Under each fork of a pallet robot, two plates hold a pair of load rollers and rock together on a 15 mm pin, so that both rollers stay on the floor. From that pin's centre, the rollers' axles lie 50 mm to each side at the same height; they are 19.97 mm thick and cross-drilled 4 mm upright, 5 mm from their ends. The pin runs in a bush of 17 mm outside diameter with a 0.9 mm flange. Above it is a flat stop 28 mm long, its underside 19.3 mm over the pin, which must end the rocking at 5° each way. The floor is 35 mm below the pin. One plate has 11.5 mm of width, flange included, and carries 1.84 kN. Yearly we need 800.

The stop sets this plate's height. With its top edge 18 mm over the pin, the plate meets the stop's ends at exactly 5°, so it is 36 mm high, with round ends and three eyes in a line. That leaves 17 mm to the floor.

It is laser-cut from 10 mm S355, which with the bush's flange leaves 0.6 mm of side play. The middle sees 1.84 kN × 100 / 4 = 46 N·m, about 24 MPa beside the bush.

The outer eyes are 20 mm, so the axles slip in by hand. A 4 mm hole runs down through the plate's edge and each outer eye, at mid thickness, for a spring pin through the axle. It leaves 3 mm of steel on each side.

These pin holes are drilled first and the three eyes then reamed in one jig, which keeps both plates' axles parallel. The middle eye is 17 mm and chamfered on the outer face, where the bush goes in.

The part in CadQuery (millimetres):

```python
"""Bogie plate. The origin is the centre of one axle's eye, at mid thickness; the pin's centre lies at x = 50. y is upright, and the outer face is at z = 5."""

import cadquery as cq

BUSH_D = 17
LINK_T = 10
BOGIE_BASE = 100
BOGIE_W = 36
ROLLER_BEARING = (20, 47, 14)
ROLL_D = 4  # nominal diameter: that of the drilled hole
EDGE = 0.5

# A bar with round ends centred on x = 0 and x = BOGIE_BASE, with its reamed holes
plate = (
    cq.Workplane("XY")
    .center(BOGIE_BASE / 2, 0)
    .slot2D(BOGIE_BASE + BOGIE_W, BOGIE_W)
    .extrude(LINK_T / 2, both=True)
    .faces(">Z")
    .workplane(origin=(0, 0, 0))
    .pushPoints([(0, 0), (BOGIE_BASE, 0)])
    .hole(ROLLER_BEARING[0])
    .faces(">Z")
    .workplane(origin=(BOGIE_BASE / 2, 0, 0))
    .hole(BUSH_D)
)

# Lead-ins: the axles' eyes on the inner face, the pin's on the outer
plate = plate.faces("<Z").edges(cq.selectors.RadiusNthSelector(1)).chamfer(EDGE)
plate = plate.faces(">Z").edges(cq.selectors.RadiusNthSelector(0)).chamfer(EDGE)

# Upright holes through the axles' eyes
roll_holes = (
    cq.Workplane("XZ")
    .pushPoints([(0, 0), (BOGIE_BASE, 0)])
    .circle(ROLL_D / 2)
    .extrude(BOGIE_W, both=True)
)

result = plate.cut(roll_holes)
```
